- Where it sits: on the inboard side of a joint between an upright post and a wing rail, both 40 × 40 mm aluminium profile with 8 mm slots.
- Datum: the upright line where the two inboard faces meet. The rail turns outboard by 31° from the post's face.
- The post's slot is upright, 18 mm from the line. The post's face is flat up to 34 mm from it.
- The rail's slot starts at the line and rises at 10° on lower joints and 13° on upper ones.
- On lower joints the edge of the chute's side sheet passes under the plate: 9 mm along the rail from the line, it lies 25 mm below the height of the rail's screw.
- M8 screws go into T-nuts 22 mm long.
- The wing weighs about 7 kg; at 2 g it pulls or pushes along each rail with 420 N.
- Both hands of the wing, both heights: 20 pieces a year.
- Sea water.

One plate should serve all four joints. So it is symmetrical about its middle line and fits port or starboard. It has a single hole on the rail side: two would have to follow the slot's slope, which is 10° in one place and 13° in the other.

The post leg has two holes, 26 mm apart in the upright slot, so the plate cannot turn on the post. The rail hole lies about 30 mm from the fold line, where a whole T-nut fits in the slot. The plate is 48 mm wide at the post, which leaves about 1 mm above the chute's edge on lower joints, and narrows towards the single screw.

It is laser-cut from 5 mm aluminium, folded by 31° and anodised like the profiles. The pull passes the post's screws 9 mm off line: 420 × 9.3 = 3.9 N m on about 125 mm³ at the holes, or 31 MPa.

The model, in build123d:

```python
"""Root plate, laid with the post's face on z = 0; the upright datum line is the y axis."""

from collections import namedtuple
from math import cos, radians, sin, tan
from build123d import *

Z = Vector(0, 0, 1)
SIDES = (-1, 1)  # port, starboard
Stock = namedtuple("Stock", "type w h wall r", defaults=(0, 0))
TUBE = 40
HALF = TUBE / 2
PROFILE = Stock("profile", TUBE, TUBE, r=4)  # 40 x 40, slot 8
CLEAR = {3: 3.4, 4: 4.5, 5: 5.5, 6: 6.6, 8: 9, 10: 11}
RAMP_X = 185
RAMP_L = 2400
RAMP_Y = 370
RAMP_END = RAMP_X + RAMP_L
LEG_Y = RAMP_Y - HALF
BRACKET_T = 5
BRACKET_R = 7
FLARE = 31
WING_Y = 354.5
ROOT_HOLES, ROOT_RUN, ROOT_EDGE = 26, 16, 13  # bent plates and T-nuts hold the mitred rails to the wing post
Bend = namedtuple("Bend", "start end angle")  # what lies left of start to end is folded, upward if the angle is positive
Blank = namedtuple("Blank", "flat t radius bends base", defaults=(0, (), (0, 0)))


def k_factor(t, radius):
    return 0.38 if radius <= t else 0.43


def allowance(t, radius, angle=90):
    return radians(abs(angle)) * (radius + k_factor(t, radius) * t)


def fold(blank):
    """Adds a sheet piece: its flat on z = 0, folded along each bend in turn from the base outward."""
    strips = []
    for bend in blank.bends:
        a, b = Vector(bend.start), Vector(bend.end)
        step = Z.cross((b - a).normalized()) * allowance(blank.t, blank.radius, bend.angle)
        strips.append((a - step / 2, b - step / 2, step))
    face = blank.flat.face()
    leaves = face.cut(*[Face(Wire.make_polygon([a, b, b + step, a + step])) for a, b, step in strips]).faces() if strips else [face]

    def leaf_at(point):
        return min(range(len(leaves)), key=lambda k: leaves[k].distance_to(point))

    places, solids = {leaf_at(Vector(blank.base)): Location()}, []
    for bend, (a, b, step) in zip(blank.bends, strips):
        parent, axis = places[leaf_at((a + b) / 2)], Axis(a + Z * (blank.t + blank.radius if bend.angle > 0 else -blank.radius), (b - a) * bend.angle)
        edge = Face(Wire.make_polygon([a, b, b + Z * blank.t, a + Z * blank.t]))
        solids.append(parent * Solid.revolve(edge, abs(bend.angle), axis))
        places[leaf_at((a + b) / 2 + step)] = parent * turned_about(axis, abs(bend.angle)) * Pos(-step)
    add(solids + [place * Solid.extrude(leaves[k], Z * blank.t) for k, place in places.items()])


def turned_about(axis, angle):
    return Pos(axis.position) * Location((0, 0, 0), axis.direction, angle) * Pos(-axis.position)


WING_POST_X = RAMP_END - HALF
ROOT_Y = LEG_Y - HALF
ROOT_X = RAMP_END - (WING_Y - HALF / cos(radians(FLARE)) - ROOT_Y) / tan(radians(FLARE))  # where the inboard faces of post and rail meet
ROOT_POST_XYS = [(WING_POST_X - ROOT_X, d * ROOT_HOLES / 2) for d in SIDES]


def flat_root_plate():
    """The wide leg lies on the wing post; the narrow one folds outboard with the rail."""
    setback, width = BRACKET_R * tan(radians(FLARE / 2)), allowance(BRACKET_T, BRACKET_R, FLARE)
    hole = ROOT_RUN + (RAMP_END - ROOT_X) * cos(radians(FLARE)) + (WING_Y - ROOT_Y) * sin(radians(FLARE)) + width - 2 * setback
    half, line = ROOT_HOLES / 2 + ROOT_EDGE - 2, width / 2 - setback
    edge = [(WING_POST_X - HALF + PROFILE.r - ROOT_X, half), (width + BRACKET_T, half), (hole + ROOT_EDGE, ROOT_EDGE)]
    with BuildSketch() as flat:
        Polygon(*[(x, -y) for x, y in edge], *edge[::-1], align=None)
        fillet(flat.vertices(), 4)
        with Locations(*ROOT_POST_XYS, (hole, 0)):
            Circle(CLEAR[8] / 2, mode=Mode.SUBTRACT)
    return Blank(flat.sketch, BRACKET_T, BRACKET_R, [Bend((line, half), (line, -half), -FLARE)], (-HALF, 0))


with BuildPart() as plate:
    fold(flat_root_plate())

result = plate.part
```
